The carriage of a linear axis is open on top, where a thin steel sealing strip, 90 mm wide, passes through it in a standing wave. A cover is needed to keep paper dust and fingers off the strip, removable only with a tool, at 500 a year. It rests on two ledges of the table with 95 mm between them, and fits between tooling pads 116 mm apart and end caps 108.4 mm apart; the ledges have M3 threads on a 103 x 80 mm rectangle, the strip's crest runs 0.35 mm below ledge height, and the customer's tooling may bridge the pads 5 mm above the ledges.

With the strip only 0.35 mm below, the underside has to be flat and free of ribs, folds and screw ends. A plain sheet does that: 5052 aluminium, laser-cut, with the four holes drilled and countersunk afterwards.

The sheet is 2.5 mm thick. A countersink for an M3 head goes 1.7 mm deep, so it fits in the thickness with 0.8 mm left below it, and the heads end flush. The top then stays 2.5 mm under any tooling that bridges the pads.

At 115.4 x 107.6 mm the cover has 0.3 mm of room to each pad and 0.4 mm to each cap. That lets it drop in without force and leaves only narrow gaps for dust. The screws sit over the ledges, so they hold the sheet down where it is supported and stay clear of the strip.

CAD program (FreeCAD, mm):

```python
"""Carriage cover."""

import FreeCAD as App
import Part
from FreeCAD import Vector

HALF = 70
PAD_W = 12
CAP_TOP = 77.5
TABLE_Y = 54
LEDGE_Z = 75
COVER_BOLTS = [Vector(x, y, CAP_TOP) for x in (-51.5, 51.5) for y in (-40, 40)]
BOLT_D = 3.4
BOLT_SINK = 6.8


def drill(shape, at, d, depth, sink):
    """Countersunk holes, down from the points `at`."""
    half_sink = (sink - d) / 2
    for p in at:
        shape = shape.cut(Part.makeCylinder(d / 2, depth, p - Vector(0, 0, depth)))
        # The cone is sink / 2 in radius at the face and runs on above it
        shape = shape.cut(Part.makeCone(d / 2, sink - d / 2, sink - d, p - Vector(0, 0, half_sink)))
    return shape


x = HALF - PAD_W - 0.3
y = TABLE_Y - 0.2
cover = Part.makeBox(2 * x, 2 * y, CAP_TOP - LEDGE_Z, Vector(-x, -y, LEDGE_Z))
corners = [e for e in cover.Edges if e.BoundBox.ZLength > 1]
cover = cover.makeFillet(1, corners)
cover = drill(cover, COVER_BOLTS, BOLT_D, CAP_TOP - LEDGE_Z, BOLT_SINK)

result = cover
Part.show(result)
```
